- Holds twenty magnets, 5 in diameter and 2 thick, against the underside of a robot's circuit board, and spaces that board off a flat base plate.
- Datum: middle of the axle; x forward, y left.
- Magnets: four at ±5 in x and y about each of (64.5, 0), (44, ±36.5), (−30, ±36.5). Each may be pulled up with about 1.9 N.
- Board outline, half: (86, 20), (53, 53), (−40, 53), (−45, 48).
- Parts under the board: up to 2.2 deep, in a field 96 × 52 centred on (3.5, 0). Pairs of pins, 2.54 apart in y, at (9, ±38).
- M3 screws at (−55.5, ±25), behind the board, and at (14, ±33), (65.5, ±25). M2 screws at (±9.5, ±45.5).
- Caster cups, 14.6 in diameter with ears 19.3 across in y, pass at (81, 0) and (−55, 0).
- Pupils look through it; 500 needed a year.

Thickness comes first: parts hang 2.2 below the board, so a 3 mm sheet leaves them 0.8. It also takes the 2 mm magnets whole. Clear acrylic keeps the board visible, and the laser cuts all the holes in one setting, which keeps the magnets on their pitch.

The magnet holes are 5.3, for bonding with 0.15 all round. They go right through, and the magnets sit flush with the top face. The pull is upward, so the board itself keeps them in.

The plate follows the board's outline, with a rounded tail behind it to reach the two rear screws. A 97 × 53 window leaves the parts 0.5 mm on each side. Its corners are rounded to 1 mm and clear the corners of their field by 0.3; a 3 mm radius would reach 0.5 mm into them. Two 5.5 × 3 slots clear the pins. The caster openings have 0.6 mm of room and run out to the edge.

The strip between the window and the rear caster is only 2.1 mm wide. It is fragile until the plate is clamped, so it needs careful handling.

The model, in FreeCAD:

```python
"""Magnet plate. x and y run from the middle of the axle; z = 0 is the plate's underside."""

import math

import FreeCAD as App
import Part
from FreeCAD import Vector

SIDES = (1, -1)  # left, right
SHEET = 3
M3_CLEAR = 3.4
M2_CLEAR = 2.4
PITCH = 2.54  # between the two pins of a pair
BRACKET_SCREW = (9.5, 45.5)
REAR_POST, MID_POST, FRONT_POST = (-55.5, 25), (14, 33), (65.5, 25)
UNDER_BAY = (-45, 52, 26.5)  # room for leads, solder joints, chips and radio under the board
UNDER_BAY_R = 1  # small enough to clear the corners of the parts' field
MAGNET_TAIL_R = 5
PAD_PITCH = 10
CENTRE_SOCKET, SIDE_SOCKET, REAR_SOCKET = (64.5, 0), (44, 36.5), (-30, 36.5)  # each is the middle of four magnets
SOCKET_MAGNET = (5, 2)
MAGNET_PLAY = 0.3
CUP_D = 14.6
CASTER_SCREWS = 14.7
CASTER_BOSS_D = 4.6
FRONT_CASTER_X, REAR_CASTER_X = 81, -55
CASTER_ROOM = 0.6
BOARD_HALF_OUTLINE = [(86, 20), (53, 53), (-40, 53), (-45, 48)]
TEST_PINS = (9, 38)


def both(*points):
    """Each point and its mirror image about the centre line."""
    return list(dict.fromkeys((x, s * y + 0.0) for x, y in points for s in SIDES))


def mirrored(half):
    """A closed outline, anticlockwise, from its left half listed front to rear."""
    return [*half, *[(x, -y) for x, y in reversed(half)]]


def grid(nx, ny, dx, dy, at=(0, 0)):
    return [(at[0] + (i - (nx - 1) / 2) * dx, at[1] + (j - (ny - 1) / 2) * dy) for j in range(ny) for i in range(nx)]


def pads(at=(0, 0)):
    """The board's four contact pads about a socket's middle, each over a magnet: rear right, front right, rear left, front left."""
    return grid(2, 2, PAD_PITCH, PAD_PITCH, at)


POSTS = both(REAR_POST, MID_POST, FRONT_POST)
FRONT_SOCKETS = [CENTRE_SOCKET, *both(SIDE_SOCKET)]
SOCKETS = FRONT_SOCKETS + both(REAR_SOCKET)
BRACKET_SCREWS = both(BRACKET_SCREW, (-BRACKET_SCREW[0], BRACKET_SCREW[1]))


def prism(edges):
    return Part.Face(Part.Wire(edges)).extrude(Vector(0, 0, SHEET))


def line(a, b):
    return Part.LineSegment(Vector(*a), Vector(*b)).toShape()


def arc(a, b, c):
    return Part.Arc(Vector(*a), Vector(*b), Vector(*c)).toShape()


def window(x0, x1, half, radius):
    """A rectangle across the centre line, for the tail and for the opening."""
    box = Part.makeBox(x1 - x0, 2 * half, SHEET, Vector(x0, -half, 0))
    return box.makeFillet(radius, [e for e in box.Edges if e.BoundBox.ZLength > SHEET / 2])


def discs(points, d):
    return [Part.makeCylinder(d / 2, SHEET, Vector(x, y, 0)) for x, y in points]


def pin_slot(x, y):
    r, h = SHEET / 2, PITCH / 2
    return prism([
        line((x + r, y - h), (x + r, y + h)),
        arc((x + r, y + h), (x, y + h + r), (x - r, y + h)),
        line((x - r, y + h), (x - r, y - h)),
        arc((x - r, y - h), (x, y - h - r), (x + r, y - h)),
    ])


def caster_notches():
    # Openings for both casters, run out to the rim
    cup_r = CUP_D / 2 + CASTER_ROOM
    boss_r = CASTER_BOSS_D / 2 + CASTER_ROOM
    screw_y = CASTER_SCREWS / 2
    half = screw_y + boss_r
    cup_y = math.sqrt(cup_r**2 - boss_r**2)  # where the cup's circle meets the side of the bosses' slot
    k = boss_r * math.sqrt(0.5)
    notches = []
    for x, way in ((FRONT_CASTER_X, 1), (REAR_CASTER_X, -1)):
        rim = x + way * 2 * CUP_D
        side = x - way * boss_r
        notches.append(prism([
            line((rim, half), (x, half)),
            arc((x, half), (x - way * k, screw_y + k), (side, screw_y)),
            line((side, screw_y), (side, cup_y)),
            arc((side, cup_y), (x - way * cup_r, 0), (side, -cup_y)),
            line((side, -cup_y), (side, -screw_y)),
            arc((side, -screw_y), (x - way * k, -screw_y - k), (x, -half)),
            line((x, -half), (rim, -half)),
            line((rim, -half), (rim, half)),
        ]))
    return notches


# A magnet is bonded under each contact pad, flush with the top face; the plate spaces the board off the bottom plate
outline = [Vector(x, y, 0) for x, y in mirrored(BOARD_HALF_OUTLINE)]
plate = Part.Face(Part.makePolygon(outline + outline[:1])).extrude(Vector(0, 0, SHEET))
tail = window(REAR_POST[0] - MAGNET_TAIL_R, 0, REAR_POST[1] + MAGNET_TAIL_R, MAGNET_TAIL_R)
plate = plate.fuse(tail).removeSplitter()

openings = caster_notches()
openings.append(window(*UNDER_BAY, UNDER_BAY_R))
openings += discs([at for socket in SOCKETS for at in pads(socket)], SOCKET_MAGNET[0] + MAGNET_PLAY)
openings += discs(POSTS, M3_CLEAR)
openings += discs(BRACKET_SCREWS, M2_CLEAR)
openings += [pin_slot(x, y) for x, y in both(TEST_PINS)]
for opening in openings:
    plate = plate.cut(opening)

result = plate.removeSplitter()
Part.show(result)
```
